The electronics bay in a drone's nose is closed by a plastic canopy, and the joint must keep out a hose jet. The body's rim is flat, though it slopes on the aircraft, so work in the rim's own plane: origin on the centreline, distances forward. The canopy's edge runs through (0, 229), (90, 201.5), (137, 93) and (133, 1), is mirrored, and closes straight across the back. The canopy's wall is 2.2 mm thick and the body's 3 mm. Screwed down, they leave a gap of 1.3 mm.

Six 2.9 mm screws hold the canopy, their axes at least 8.5 mm inside the edge. At the back corners the seal crosses two metal lids that lie flush with the rim, give or take a few tenths. The canopy comes off for service, and the seal should stay on the body.

Six light screws in a thin canopy can't squeeze solid rubber along 0.9 m of joint, so the seal is soft closed-cell sponge. It is 2 mm thick and goes down to the 1.3 mm gap, a squeeze of 35%, which also takes up the small steps at the metal lids.

The band follows the canopy's edge and is 4.5 mm wide. That covers the body's 3 mm rim with some to spare for hand placing, and passes outside the screws, so it needs no holes. But the screws' own holes through the canopy then lie inside the seal. They are 3.4 mm wide for 2.9 mm screws, and past bare heads a jet would get through that gap into the bay. So each of the six screws gets a rubber sealing washer under its head, 6 mm outside, 2.5 mm inside and 1 mm thick. It grips the screw and fits the canopy's 6.4 mm screw wells. The body's screw bosses stand up through the gap to meet the canopy, so the 9.5 mm screws still reach 9.5 - 2.2 - 1 = 6.3 mm into them.

Since the rim is flat in its own plane, the gasket is a flat closed ring without joints at the corners. It is cut from self-adhesive sheet on a steel-rule die, a cheap tool. The adhesive side goes on the body, so the seal stays there when the canopy is lifted.

CAD program (CadQuery, mm):

```python
"""Canopy gasket, flat in the rim's plane: Z = 0 lies on the rim, and forward is -Y.

CANOPY_PLAN is the canopy's edge seen from above, measured from the aircraft's origin; plan shifts it to the rim's origin and stretches it along the slope.
"""

import math
import cadquery as cq

SEAL_T = 2
SEAL_W = 4.5  # passes outside the screws, which have sealing washers under their heads
FRONT_RIM, RIM_SLOPE = (-79, 563), 0.16
CANOPY_PLAN = [(0, -305), (90, -278), (137, -171), (133, -80), (0, -80)]


def whole_plan(half):
    return [*half, *[(-x, y) for x, y in reversed(half) if x]]


plan = [(x, (y - FRONT_RIM[0]) * math.hypot(1, RIM_SLOPE)) for x, y in whole_plan(CANOPY_PLAN[:4])]

opening = (
    cq.Workplane("XY")
    .polyline(plan)
    .close()
    .offset2D(-SEAL_W, "intersection")
    .extrude(SEAL_T)
)
seal = cq.Workplane("XY").polyline(plan).close().extrude(SEAL_T).cut(opening)

result = seal
```
